Customers connect their compressor here: it is the air inlet of a blast cabinet, at up to 8.6 bar. One end takes the customer's G3/8 fitting, the other an R3/8 taper nipple that enters 9 mm and leads to the pressure regulator, both on one axis. The only support is a flat steel arm whose face lies 12 mm from that axis. It has to stand the spanner torque of both fittings and tugs on the air hose, in a dusty workshop. The cabinet has one, so 3,000 a year.

Both fittings share one thread size and one axis, so a single G3/8 thread right through does the whole job and needs only one tap. I turn it from 24 mm bright S235 bar, which lies against the arm with its axis at the required 12 mm and can be welded to it; a weld takes the spanner torque that a clamp would let slip.

The length is 30 mm. With 9 mm taken by the nipple, 21 remain for the customer's fitting. The wall outside the thread is (24 − 16.66) / 2 = 3.7 mm. At 8.6 bar that sees 0.86 × 16.66 / (2 × 3.7) = 2 MPa, so the margin is there for taper fittings, which wedge the socket open.

Both ends are faced and their outer rims chamfered 0.4 mm. Thread and faces are masked from the powder.

The model, in FreeCAD:

```python
"""Inlet socket. G3/8 right through: the regulator's nipple at one end, the air supply at the other."""

import FreeCAD as App
import Part
from FreeCAD import Vector

G3_8_D = 16.66
SOCKET_D = 24
SOCKET_LENGTH = 30

socket = Part.makeCylinder(SOCKET_D / 2, SOCKET_LENGTH)
socket = socket.makeChamfer(0.4, [e for e in socket.Edges if isinstance(e.Curve, Part.Circle)])
bore = Part.makeCylinder(G3_8_D / 2, SOCKET_LENGTH + 2, Vector(0, 0, -1))

result = socket.cut(bore)
Part.show(result)
```
